- Job: one of four equal sides of a square floor frame under a display figure. The frame measures 460 mm outside and lies flat on concrete.
- Datum: the middle of the side, on its centre line.
- Each end meets the next side at a right angle.
- On two of the four sides, a 35 mm square cross beam butts against the inner face at the datum. Its top is level with the frame's.
- A vertical sleeve for an M10 floor anchor, 16 mm across and 35 mm long, stands on the centre line 150 mm from the datum.
- Load at the cross beam: 515 N down, or 75 N m of bending in the side's upright plane. Stress stays under 0.6 of yield.
- Indoors, dry, wiped with a damp mop.
- 200 a year.

The cross beam and the sleeve are both 35 mm high, so I take 35 mm square tube: beam, sleeve and side then end level, top and bottom.

Strength doesn't set the wall. With 2 mm, 75 N m gives 75,000 / 2,630 mm³ = 28.5 MPa, against 213 for S355. The 2 mm is there to be welded.

Both ends are sawn at 45 degrees, which leaves 460 mm on the outer face and 390 on the inner. The mitres close the tube at the corners, so no caps are needed and mop water stays out. All four sides are the same piece, and turning each by 90 degrees makes the square.

One 16.2 mm hole goes through both walls, 150 mm from the middle. The sleeve passes through it with 0.2 mm of play and is welded in, so the anchor's nut presses on the sleeve and not on the thin walls. Saw and drill do all the work, and paint follows the welding.

The part in build123d (millimetres):

```python
"""Frame side."""

from build123d import *

SIDES = (1, -1)  # the two ends, at +x and -x
SLIP = 0.2  # play of the anchor sleeve in its hole
FRAME, FRAME_TUBE, TUBE_WALL, TUBE_CORNER = 460, 35, 2, 3
ANCHOR_PITCH = 300
ANCHOR_SLEEVE = 16


def square_tube(size, start, end, wall=TUBE_WALL, corner=TUBE_CORNER):
    with BuildPart() as tube:
        with BuildSketch(Plane.YZ.offset(start)):
            RectangleRounded(size, size, corner)
            RectangleRounded(size - 2 * wall, size - 2 * wall, corner - wall, mode=Mode.SUBTRACT)
        extrude(amount=end - start)
    return tube.part


middle = (FRAME - FRAME_TUBE) / 2
with BuildPart() as side:
    add(square_tube(FRAME_TUBE, -FRAME / 2 - 5, FRAME / 2 + 5))
    for s in SIDES:
        split(bisect_by=Plane((s * middle, 0, 0), z_dir=(-s, 1, 0)))
    with Locations((ANCHOR_PITCH / 2, 0, 0)):
        Hole((ANCHOR_SLEEVE + SLIP) / 2)

result = side.part
```
